- Final gear of a small wheel drive: 4:1 from a 12-tooth bevel pinion, shafts crossing at 90°.
- Pinion: module 1.75, 20° pressure angle, straight teeth 13 mm long, profile shift +0.45, tips 1.3 modules over the pitch cone, slightly crowned flanks. Any wheel must run with any pinion.
- Distances run along this gear's axis from the point where the shafts cross.
- Shaft: Ø29.98, with a key 8 × 7 × 18 that stands 3 mm proud.
- Clamped between a Ø38 spacer ending at −1 and a Ø35 shim starting at 19.
- The housing bore round it is Ø88.
- Torque 23 N·m steady, 69 N·m at peak, at 150 rpm, both ways, in an oil bath.
- 400 a year.

A 4:1 ratio fixes 48 teeth, and the pinion's +0.45 shift asks for −0.45 here. At its largest the gear is Ø84.5, which leaves 1.75 mm to the housing bore.

At peak the teeth carry 69/0.0357 = 1.9 kN at mid-face, so the gear is 16MnCr5, carburised for hard flanks over a tough core. It is turned first, and each straight gap is then milled with a ball cutter. There is no lapping with a partner, so wheels and pinions stay interchangeable. The tips are slightly relieved, which eases each tooth into contact.

A ring-shaped recess between the Ø42 hub and the teeth gives the tooth gaps somewhere to run out.

The hub is 20 mm long and fills the space between spacer and shim. The key presses on it with 4.6 kN over about 10 × 3 mm, or 153 MPa. Some 2.3 mm of steel remains over the keyway's corners. The bore is ground after hardening.

CAD program (CadQuery, mm):

```python
"""Bevel wheel."""

from math import acos, atan, cos, degrees, hypot, pi, radians, sin, tan
import cadquery as cq

LEAD = 0.5  # lead-in chamfer
PRESSURE_ANGLE = radians(20)
BEVEL_M, BEVEL_TEETH, CROWN_TEETH, BEVEL_FACE = 1.75, 12, 48, 13
BEVEL_CONE = BEVEL_M * hypot(BEVEL_TEETH, CROWN_TEETH) / 2
BEVEL_THIN = 0.05  # modules off each tooth, for backlash
TIP_RELIEF, TIP_RELIEF_H = 0.01, 0.35  # modules off each flank at its tip, and how far down that reaches
CROWN = (CROWN_TEETH, atan(CROWN_TEETH / BEVEL_TEETH), -0.45, 0.6, 1.08)
FRONT_BEARING = (30, 55, 17)
CROWN_KEY = (8, 7, 18, 4, 3.3)
CROWN_HUB_D, CROWN_HUB, CROWN_WEB, CROWN_BACK, CROWN_MOAT = 42, -1, 9.5, 19, 28.8  # from the apex


def polar(r, angle):
    return r * cos(radians(angle)), r * sin(radians(angle))


def involute(angle):
    return tan(angle) - angle


def cone_point(gear, distance, height):
    """(radius, z) of a bevel gear at a cone distance, so many modules over its pitch cone."""
    angle, rise = gear[1], height * BEVEL_M * distance / BEVEL_CONE
    return distance * sin(angle) + rise * cos(angle), distance * cos(angle) - rise * sin(angle)


def bevel_flank(gear, distance, count=3):
    """Half of the tooth gap on +x at a cone distance: the root's middle, then the involute from its foot to past the tip."""
    teeth, angle, shift, addendum, foot = gear
    r = teeth / cos(angle) / 2
    base = r * cos(PRESSURE_ANGLE)
    start = (pi / 2 - 2 * shift * tan(PRESSURE_ANGLE) + BEVEL_THIN) / 2 / r - involute(PRESSURE_ANGLE)
    radii = [r - foot + (foot + addendum + 0.25) * (k / (count - 1)) ** 1.4 for k in range(count)]
    relief = lambda at: TIP_RELIEF * max(0, 1 + (at - r - addendum) / TIP_RELIEF_H) ** 2
    flank = [(at, start + involute(acos(base / at)) + relief(at) / at) for at in radii]
    lean = start + tan(acos(base / radii[0]))
    fillet_r = radii[0] * sin(flank[0][1]) / cos(lean)
    root = radii[0] * cos(flank[0][1]) - fillet_r * (1 - sin(lean))
    axis, points = cq.Vector(sin(angle), 0, cos(angle)), []
    for at, turn in [(root, 0), *flank]:
        radius, z = cone_point(gear, BEVEL_CONE, at - r)
        p = cq.Vector(*polar(radius, degrees(turn / cos(angle))), z)
        points.append(p * (distance / p.dot(axis)))
    return points


def bevel_gap(gear):
    """A tooth gap, lofted from before the toe to behind the heel."""
    wires = []
    for distance in (BEVEL_CONE - BEVEL_FACE - 0.8, BEVEL_CONE - BEVEL_FACE / 2, BEVEL_CONE + 0.8):
        root, *left = bevel_flank(gear, distance, 8)
        right = [cq.Vector(p.x, -p.y, p.z) for p in left]
        wires.append(
            cq.Wire.assembleEdges(
                [
                    cq.Edge.makeThreePointArc(right[0], root, left[0]),
                    cq.Edge.makeSpline(left),
                    cq.Edge.makeLine(left[-1], right[-1]),
                    cq.Edge.makeSpline(right),
                ]
            )
        )
    return cq.Solid.makeLoft(wires)


CROWN_TOE, CROWN_HEEL = (cone_point(CROWN, at, CROWN[3]) for at in (BEVEL_CONE - BEVEL_FACE, BEVEL_CONE))
CROWN_RIM = cone_point(CROWN, BEVEL_CONE, -2)
HUB_R, BORE_R = CROWN_HUB_D / 2, FRONT_BEARING[0] / 2
CROWN_TURNED = [
    (HUB_R - LEAD, CROWN_HUB),
    (HUB_R, CROWN_HUB + LEAD),
    (HUB_R, CROWN_TOE[1]),
    CROWN_TOE,
    CROWN_HEEL,
    CROWN_RIM,
    (CROWN_RIM[0], CROWN_BACK - 1),
    (CROWN_RIM[0] - 1, CROWN_BACK),
    (BORE_R + LEAD, CROWN_BACK),
    (BORE_R, CROWN_BACK - LEAD),
    (BORE_R, CROWN_HUB + LEAD),
    (BORE_R + LEAD, CROWN_HUB),
]

wheel = cq.Workplane("XZ").polyline(CROWN_TURNED).close().revolve(360, (0, 0), (0, 1))

# the tooth gaps run out into this moat
moat = cq.Workplane("XY").circle(CROWN_MOAT).circle(HUB_R).extrude(CROWN_WEB)
wheel = wheel.cut(moat)

gap = bevel_gap(CROWN)
gaps = cq.Workplane("XY").polarArray(0, 0, 360, CROWN_TEETH).eachpoint(lambda loc: gap.moved(loc))
wheel = wheel.cut(gaps)

key_reach = BORE_R + CROWN_KEY[4]
keyway = (
    cq.Workplane("XY")
    .center(key_reach / 2, 0)
    .rect(key_reach, CROWN_KEY[0])
    .extrude(CROWN_BACK, both=True)
)
result = wheel.cut(keyway)
```
